- Holds and cools the stator of a 600 W pump motor; 300 a year. z runs forward from the motor flange's face.
- Flange: M5 threads on a 78 mm square. A can's rim, 57.9 mm across, stands 2.5 mm out of it; it centres this part and must be clamped by it. The can's tube is 42 mm across.
- Stator core: steel, 80 mm across, z 23–68. It must not turn under 2.3 N m. Winding and insulators: up to 76 mm across, z 12–81.
- A flat lid closes the front, with three 4.5 mm holes on a 46 mm radius.
- The leads leave to the left through an M12 × 1.5 gland at z 75.
- An M4 screw on the left, at z 50, holds the earth lead. It bonds the motor and the pump block, which stands on rubber.
- Heat: an estimated 33 W from the copper. A switch stops the motor at 130 °C. Fan air passes outside.
- Room from the axis: 66 mm to the right, 68 mm up.

The stator's heat has to get out through this part, so it is aluminium, A356, sand-cast round a core. One casting gives barrel, flange and fins, and 300 a year would not pay for a die.

The stator's seat is bored to 79.9 mm, and the core is shrunk in. At 130 °C the casing has outgrown the steel by (21.5 − 11.5)e-6 × 80 × 110 = 0.09 mm, which leaves hardly any grip. An M5 set screw therefore locks the core.

A shoulder at z 23 stops the core. Behind it a 77 mm room clears the winding. The floor has a 58 mm register, 2.5 mm deep, for the can's rim, and a 44 mm hole for its tube. At 86 mm long, the barrel keeps the lid 5 mm off the winding's switch.

Round the stator the wall is 5–6 mm thick. Fourteen fins reach out to a 54 mm radius, and none stands over a flange screw, so a key gets in. A rib 20 mm wide on the left gives the gland's thread its depth.

The model, in CadQuery:

```python
"""Motor casing."""

from math import acos, asin, atan2, cos, degrees, hypot, radians, sin, sqrt, tan
import cadquery as cq

BOTH = (1, -1)
PITCH, CLEARANCE = {3: 0.5, 4: 0.7, 5: 0.8, 6: 1, 8: 1.25, 10: 1.5}, {3: 3.4, 4: 4.5, 5: 5.5, 6: 6.6}


def polar(r, degrees):
    return r * cos(radians(degrees)), r * sin(radians(degrees))


def corners(size, centre=(0, 0)):
    return [(centre[0] + a * size[0] / 2, centre[1] + b * size[1] / 2) for a in BOTH for b in BOTH]


CAST_R = 2
SPOT_D = 12
SPOT_DEPTH = 2
PLATE_T = 32
COVER_GRIP = 8
COVER_SPOT_D = 10
LEAD_IN = 0.5
ADAPTER_T = 16
MOTOR_SQUARE = 96
MOTOR_CORNER_R = 9
MOTOR_HOLES = 78
CASING_AT, CASING_L, CASING_R, CASING_DRAFT, GLAND_RIB_W, LID_BOSS_D = PLATE_T + ADAPTER_T, 86, 45, 1, 20, 10
CASING_FLANGE_R, MOTOR_FIN_R, MOTOR_FIN_T, MOTOR_FINS = 57, 54, 3.5, (18, 32, 60, 74, 88, 102, 150)  # degrees to either side; none stands over a screw
STATOR_AT = 71
STATOR_D = 80
CAN_FLANGE_D = 58
CAN_FLANGE_T = 4
CAN_SINK = 1.5
LID_SCREW_R = 46
LID_SCREW_ANGLES = (0, 120, 240)
LID_TAP = (4, 9)
GLAND_AT = 75
GLAND_R = 50.5
GLAND_THREAD = (12, 1.5)
GLAND_SPOT_D = 18
SHRINK_FIT, WINDING_ROOM_D, CAN_HOLE = 0.1, 77, 44
STATOR_SCREW, STATOR_SCREW_AT = (5, 12), 34  # it locks the stator when the hot casing has grown out of the shrink fit
MOTOR_EARTH_AT, MOTOR_EARTH_R, MOTOR_EARTH_TAP = 50, 51.5, (4, 7.5)
LID_SCREWS = [polar(LID_SCREW_R, a) for a in LID_SCREW_ANGLES]
MOTOR_SCREWS = corners((MOTOR_HOLES, MOTOR_HOLES))


def tap(plane, places, d, depth):
    """Blind coarse threads, drilled three pitches deeper, with the drill's point."""
    drill_r, drilled = round(d - PITCH[d], 1) / 2, depth + 3 * PITCH[d]
    tool = (
        cq.Workplane("XZ")
        .polyline([(0, 0), (d / 2, 0), (d / 2, -depth), (drill_r, -depth), (drill_r, -drilled),
                   (0, -drilled - drill_r / tan(radians(59)))])
        .close()
        .revolve(360, (0, 0, 0), (0, 1, 0))
        .val()
    )
    return cq.Workplane(plane).pushPoints(places).eachpoint(lambda at: tool.moved(at))


def casing_section(z, lean, shrink):
    """The barrel's outline with fins, bosses and gland rib; lean is what the draft adds here, shrink what it has taken."""
    barrel, flare = CASING_R + lean, CAST_R + shrink
    out = barrel + flare
    features = []
    ribs = [(s * a % 360, MOTOR_FIN_T) for a in MOTOR_FINS for s in BOTH] + [(180, GLAND_RIB_W)]
    for angle, wide in sorted(ribs + [(a, 0) for a in LID_SCREW_ANGLES]):
        # arcs as centre x, centre y, radius, first and last direction, with x along the feature
        if wide:
            half, tip = wide / 2 + lean, 1.2 + lean
            side, meet = degrees(asin((half + flare) / out)), 90
            x = MOTOR_FIN_R - shrink - tip
            end = [(x, tip - half, tip, -90, 0), (x, half - tip, tip, 0, 90)]
        else:
            boss = LID_BOSS_D / 2 + lean
            side = degrees(acos((out**2 + LID_SCREW_R**2 - (boss + flare) ** 2) / (2 * out * LID_SCREW_R)))
            x, y = polar(out, side)
            meet = degrees(atan2(y, x - LID_SCREW_R))
            end = [(LID_SCREW_R, 0, boss, -meet, meet)]
        x, y = polar(out, side)
        arcs = [(x, -y, flare, 180 - side, 180 - meet), *end, (x, y, flare, meet - 180, side - 180)]
        features.append((angle, side, wide, arcs))

    last = features[-1][0] + features[-1][1] - 360
    path = cq.Workplane("XY", origin=(0, 0, z)).moveTo(*polar(barrel, last))
    for angle, side, wide, arcs in features:
        path = path.threePointArc(polar(barrel, (last + angle - side) / 2), polar(barrel, angle - side))
        for i, (x, y, r, first, final) in enumerate(arcs):
            along, across = polar(x, angle), polar(y, angle + 90)
            start, middle, finish = [
                (along[0] + across[0] + p[0], along[1] + across[1] + p[1])
                for p in (polar(r, angle + a) for a in (first, (first + final) / 2, final))
            ]
            if wide and i:
                path = path.lineTo(*start)
            path = path.threePointArc(middle, finish)
        last = angle + side
    return path.close().val()


def motor_casing_shell():
    """The barrel on its four-eared flange, with fins, the lid's bosses and a wide rib for the cable gland."""
    lean, flange = CASING_L * tan(radians(CASING_DRAFT)), COVER_GRIP + SPOT_DEPTH
    barrel = cq.Solid.makeLoft([casing_section(0, lean, 0), casing_section(CASING_L, 0, lean)], True)
    plan = (
        cq.Sketch()
        .rect(MOTOR_SQUARE, MOTOR_SQUARE)
        .vertices()
        .fillet(MOTOR_CORNER_R)
        .reset()
        .circle(CASING_FLANGE_R)
        .clean()
        .reset()
        .vertices()
        .filter(lambda v: abs(v.Y) > 1 and abs(hypot(v.X, v.Y) - CASING_FLANGE_R) < 0.01)
        .fillet(6)
        .reset()
    )

    def at_foot(edge):
        p = edge.positionAt(0.5)
        return abs(p.z - flange) < 0.01 and hypot(p.x, p.y) < MOTOR_FIN_R + CAST_R

    return (
        cq.Workplane(obj=barrel)
        .union(cq.Workplane("XY").placeSketch(plan).extrude(flange, taper=2))
        .edges()
        .filter(at_foot)
        .fillet(CAST_R)
    )


def motor_casing_bore():
    """The profile from the can's register, through the floor, to the stator's shrink-fit seat."""
    register, room, seat, shoulder = CAN_FLANGE_D / 2, WINDING_ROOM_D / 2, (STATOR_D - SHRINK_FIT) / 2, STATOR_AT - CASING_AT
    return [(register + 0.3, 0), (register, 0.3), (register, CAN_FLANGE_T - CAN_SINK), (CAN_HOLE / 2, CAN_FLANGE_T - CAN_SINK), (CAN_HOLE / 2, COVER_GRIP),
            (room, COVER_GRIP), (room, shoulder), (seat, shoulder), (seat, CASING_L - 1.5), (seat + LEAD_IN, CASING_L)]


def side_bore(r, z, d, depth):
    """A round cutter on the gland's side, inwards from radius r, or outwards if the depth is negative."""
    return cq.Workplane("YZ", origin=(-r, 0, z)).circle(d / 2).extrude(depth)


casing = motor_casing_shell().cut(
    cq.Workplane("XZ")
    .polyline([(0, 0), *motor_casing_bore(), (0, CASING_L)])
    .close()
    .revolve(360, (0, 0, 0), (0, 1, 0))
)

# flange screws and their spot faces
casing = casing.cut(cq.Workplane("XY").pushPoints(MOTOR_SCREWS).circle(CLEARANCE[5] / 2).extrude(COVER_GRIP))
casing = casing.cut(
    cq.Workplane("XY", origin=(0, 0, COVER_GRIP)).pushPoints(MOTOR_SCREWS).circle(COVER_SPOT_D / 2).extrude(SPOT_DEPTH)
)

# lid screws
casing = casing.cut(tap(cq.Plane((0, 0, CASING_L), (1, 0, 0), (0, 0, 1)), LID_SCREWS, *LID_TAP))

# cable gland
casing = casing.cut(side_bore(GLAND_R, GLAND_AT, GLAND_SPOT_D, -3))
casing = casing.cut(side_bore(GLAND_R, GLAND_AT, GLAND_THREAD[0], GLAND_R - WINDING_ROOM_D / 2))

# earth screw
casing = casing.cut(side_bore(MOTOR_EARTH_R, MOTOR_EARTH_AT, SPOT_D, -3))
casing = casing.cut(
    tap(cq.Plane((-MOTOR_EARTH_R, 0, MOTOR_EARTH_AT), (0, -1, 0), (-1, 0, 0)), [(0, 0)], *MOTOR_EARTH_TAP)
)

# stator screw
casing = casing.cut(side_bore(MOTOR_FIN_R, STATOR_SCREW_AT, STATOR_SCREW[0], MOTOR_FIN_R - WINDING_ROOM_D / 2))

result = casing
```
